- Joins the two side rails of a washing drone's frame, at the front and rear of the battery bay. The front one is fitted upside down. 400 needed a year.
- Datum: its centre; x along, y away from the bay, z up. The rails are 310 mm apart and 55 mm high.
- Each end, (y, z): M8 screws from outside at (18, 12), (−18, −12); 8 mm dowels at (0, ±19), entering 10 mm; M6 screw heads, 10 mm across and 6 high, at (18, −12), (−18, 12); a 24 mm cable bush at the centre.
- Bay face at y = −28: brackets on M5 at x ±15, z ±12.
- Away from the bay: a power-bar carrier, 180 x 42 mm, seated at y = −19 on M5 at x ±45.
- Top and bottom: M4 at y = 14, x ±30, ±70, ±95, ±130. Two battery leads enter from above at x ±12, y 6, through 18 mm grommets.
- Bending at peak lift: 440 N m. Wet surroundings.

A channel suits these neighbours. Its web makes the bay face, its open side takes the power bars, and its two flanges carry what bolts on above and below. I mill it from 6061-T6 bar, because the ends need thick walls that an extruded channel wouldn't have.

The end walls are 15 mm thick, enough for M8 threads, dowel holes 10.5 mm deep and pockets that sink the M6 heads. The web is 9 mm over the middle 120 mm, where the M5 threads are, and 3 mm beyond. The flanges are 4.5 mm.

The weakest section is at the two lead holes, where 440 N m gives about 40 MPa. Depth is set by the screws and power bars more than by strength.

The M4 holes go through both flanges, so one part works either way up. Inside corners are 6.5 mm in radius for the cutter.

CAD program (build123d, mm):

```python
"""Cross beam."""

from functools import cache
from math import radians, sin, tan
from build123d import *

rail_x = 170
rail_w = 30
rail_h = 55
rail_inner = rail_x - rail_w / 2
corner_bolts = [(18, -12), (-18, 12)]
corner_screws = [(18, 12), (-18, -12)]  # M8: driven from outside, through bracket and rail into the beam
corner_dowels, dowel_d, dowel_depth = [(0, -19), (0, 19)], 8, 10.5  # hardened: the arm's 300 N m shear them with 160 MPa
beam_play = 0.1
cable_port = 24
lead_x, lead_hole_y, lead_hole_d = 12, 6, 18
beam_depth, beam_flange, beam_web, beam_end, beam_pad = 56, 4.5, 3, 15, 9
deck_screw_x, deck_screw_y = (-130, -95, 95, 130), 14
pad_screw_x, pad_screw_z, camera_screw_x, strut_x = 15, 12, 30, 70
carrier_screw_x = 45
sides = (-1, 1)
X = Vector(1, 0, 0)
cut = Mode.SUBTRACT


def rounded_path(points, closed):
    """Lines through (point, radius) pairs, each corner rounded by its radius."""
    count, spans = len(points), []
    for i, (p, r) in enumerate(points):
        if not r or not closed and i in (0, count - 1):
            spans.append((p,))
            continue
        a, b = (points[i - 1][0] - p).normalized(), (points[(i + 1) % count][0] - p).normalized()
        half = radians(a.get_angle(b)) / 2
        spans.append((p + a * (r / tan(half)), p + (a + b).normalized() * (r / sin(half) - r), p + b * (r / tan(half))))
    edges = []
    for i, span in enumerate(spans):
        if len(span) == 3:
            edges.append(Edge.make_three_point_arc(*span))
        following = spans[(i + 1) % count][0]
        if (closed or i < count - 1) and (following - span[-1]).length > 1e-6:
            edges.append(Edge.make_line(span[-1], following))
    return Wire(edges)


def outline(*points):
    """A face in the XY plane through (x, y) or (x, y, corner radius)."""
    area = sum(a[0] * b[1] - b[0] * a[1] for a, b in zip(points, points[1:] + points[:1]))
    return Face(rounded_path([(Vector(p[0], p[1]), p[2] if len(p) > 2 else 0) for p in (points if area > 0 else points[::-1])], True))


def both_halves(points):
    """The points of the +x half, and their mirror images."""
    return [*points, *[(-p[0], *p[1:]) for p in reversed(points)]]


def slab(face, plane, start, end):
    """A face laid on a plane and drawn out along its normal."""
    return Solid.extrude(plane.offset(start) * face, plane.z_dir * (end - start))


def turned(*points):
    """A solid of revolution about Z from (radius, z) points."""
    return Solid.revolve(Plane.XZ * outline(*points), 360, Axis.Z)


def rod(start, end, d):
    start, end = Vector(start), Vector(end)
    return Solid.make_cylinder(d / 2, (end - start).length, Plane(start, z_dir=end - start))


def blind(at, way, d, depth, point=140):
    """A drilled hole that ends in the drill's point."""
    return Plane(at, z_dir=way) * turned((0, -1), (d / 2, -1), (d / 2, depth), (0, depth + d / 2 / tan(radians(point / 2))))


flange_screw_x = [*deck_screw_x, *[s * x for s in sides for x in (camera_screw_x, strut_x)]]
head_room = (11, 7)  # for a corner bolt's head: across, deep


@cache
def make_cross_beam():
    """A channel whose web faces the bay, with an end wall against each rail. The front one lies the other way up."""
    face, room = -beam_depth / 2, rail_h - 2 * beam_flange
    with BuildPart() as beam:
        Box(2 * rail_inner, beam_depth, rail_h)
        add(slab(outline(*both_halves([(rail_inner - beam_end, -room / 2, 6.5), (rail_inner - beam_end, room / 2, 6.5)])), Plane.XZ, -beam_depth, -face - beam_pad), mode=cut)
        for s in sides:
            xs = (s * 60, s * (rail_inner - beam_end))
            add(slab(outline(*[(x, z, 6.5) for x, z in ((xs[0], -room / 2), (xs[1], -room / 2), (xs[1], room / 2), (xs[0], room / 2))]), Plane.XZ, 0, -face - beam_web), mode=cut)
            add([rod((s * rail_x, y, z), (xs[1] - s, y, z), d) for y, z, d in ((0, 0, cable_port), *[(*p, 8) for p in corner_screws])], mode=cut)
            add([blind((s * rail_inner, *p), -X * s, *head_room, 118) for p in corner_bolts], mode=cut)
            add([blind((s * rail_inner, *p), -X * s, dowel_d + beam_play, dowel_depth, 118) for p in corner_dowels], mode=cut)
            add([rod((s * x, face, z), (s * x, 0, z), 5) for x, z in ((pad_screw_x, pad_screw_z), (pad_screw_x, -pad_screw_z), (carrier_screw_x, 0))], mode=cut)
            add(rod((s * lead_x, lead_hole_y, 0), (s * lead_x, lead_hole_y, rail_h), lead_hole_d), mode=cut)  # for a battery lead
        add([rod((x, deck_screw_y, -rail_h), (x, deck_screw_y, rail_h), 4) for x in flange_screw_x], mode=cut)
    return beam.part


result = make_cross_beam()
```
